A beam tilts between two springy arms. This shaft is its pivot at the undriven end and also limits the tilt. Distances run outward from the beam's end face.

- Beam: two plastic halves close on a 7 mm shaft in a seat 13 mm deep. A 3 mm pin, 20 mm long, crosses it 7 mm inside the face.
- Bearing 8 x 22 x 7: from 10.5 to 17.5 mm. The shaft must hold its inner ring both ways, so that the beam ties the arms together. Access is from outside, after the arm is on.
- Arm's boss: bore 12.5 mm, from 2 to 9 mm.
- Tilt limit: a recess in the boss, 13.4 mm in radius, stops a 4 mm pin, 18 mm long, at 60° each way. The pin's axis is at 5 mm and square to the cross pin. The pin stands out on one side only, to 12.5 mm from the shaft's axis.
- Loads: 10 N across the bearing, 20 N along the shaft, 0.31 N m at the limit.
- Two a year.

Bearing and beam need true diameters on one axis, so the shaft is turned from free-cutting steel and blackened. The shank is 7 mm and 11 mm long. With the bearing's centre 14 mm from the beam, it bends at 10 N x 14 mm / 33.7 mm³ = 4 MPa.

An 11 mm collar fills the 10.5 mm up to the bearing and passes the boss's bore with 0.75 mm all round. The journal is 7.98 mm, so the bearing slides on. A groove 7.6 mm across and 0.9 mm wide, right behind the bearing, takes a circlip from outside. Collar and circlip together hold the inner ring both ways.

The collar also has the metal for the limit pin: a 3.98 mm hole grips it and leaves 3.5 mm on each side. At about 9.4 mm from the axis the pin meets 0.31 / 0.0094 = 33 N.

The cross pin's hole is 2.98 mm, also tight. The journal runs on to 31 mm from the beam.

CAD program (build123d, mm):

```python
"""Near stub."""

from build123d import *

RING_SLIDE = 0.02
BAND_R = 120
BAND_T = 7
BAND_OUT = BAND_R + BAND_T
TILT_BORE = 8
TILT_W = 7
NEAR_SEAT_DEEP = 5.5
STUB_IN, SHANK_D, STUB_COLLAR_D, STUB_END_X = 11, 7, 11, 142
CROSS_PIN_D = 3
CROSS_PIN_IN = 7
STOP_PIN_D = 4
STOP_PIN_AT = 5
PIN_PRESS = 0.02
CLIP_GROOVE_D = 7.6
CLIP_GROOVE_W = 0.9
BEAM_HALF = 111


def turned(profile):
    """A solid of revolution about z from (radius, z) corners."""
    with BuildPart() as piece:
        with BuildSketch(Plane.XZ):
            Polygon(*profile, align=None)
        revolve(axis=Axis.Z)
    return piece.part


NEAR_STUB = (BAND_OUT - NEAR_SEAT_DEEP - BEAM_HALF, STUB_END_X - BEAM_HALF)


def stub_profile(collar, end):
    """A stub shaft's outside as (radius, z) corners, inner end first. z = 0 is the beam's end face."""
    shank, rim, journal = SHANK_D / 2, STUB_COLLAR_D / 2, (TILT_BORE - RING_SLIDE) / 2
    return [(shank - 0.5, -STUB_IN), (shank, 0.5 - STUB_IN), (shank, 0), (rim, 0), (rim, collar), (journal, collar), (journal, end - 0.3), (journal - 0.3, end)]


def stub_body(collar, end):
    with BuildPart() as stub:
        add(turned([(0, -STUB_IN), *stub_profile(collar, end), (0, end)]))
        with Locations(Location((0, 0, -CROSS_PIN_IN), (90, 0, 0))):
            Cylinder((CROSS_PIN_D - PIN_PRESS) / 2, SHANK_D, mode=Mode.SUBTRACT)
        with BuildSketch(Plane.XY.offset(collar + TILT_W)):
            Circle(TILT_BORE)
            Circle(CLIP_GROOVE_D / 2, mode=Mode.SUBTRACT)
        extrude(amount=CLIP_GROOVE_W, mode=Mode.SUBTRACT)
    return stub.part


with BuildPart() as stub:
    add(stub_body(*NEAR_STUB))
    with Locations(Location((0, 0, STOP_PIN_AT), (0, 90, 0))):
        Cylinder((STOP_PIN_D - PIN_PRESS) / 2, STUB_COLLAR_D, mode=Mode.SUBTRACT)

result = stub.part
```
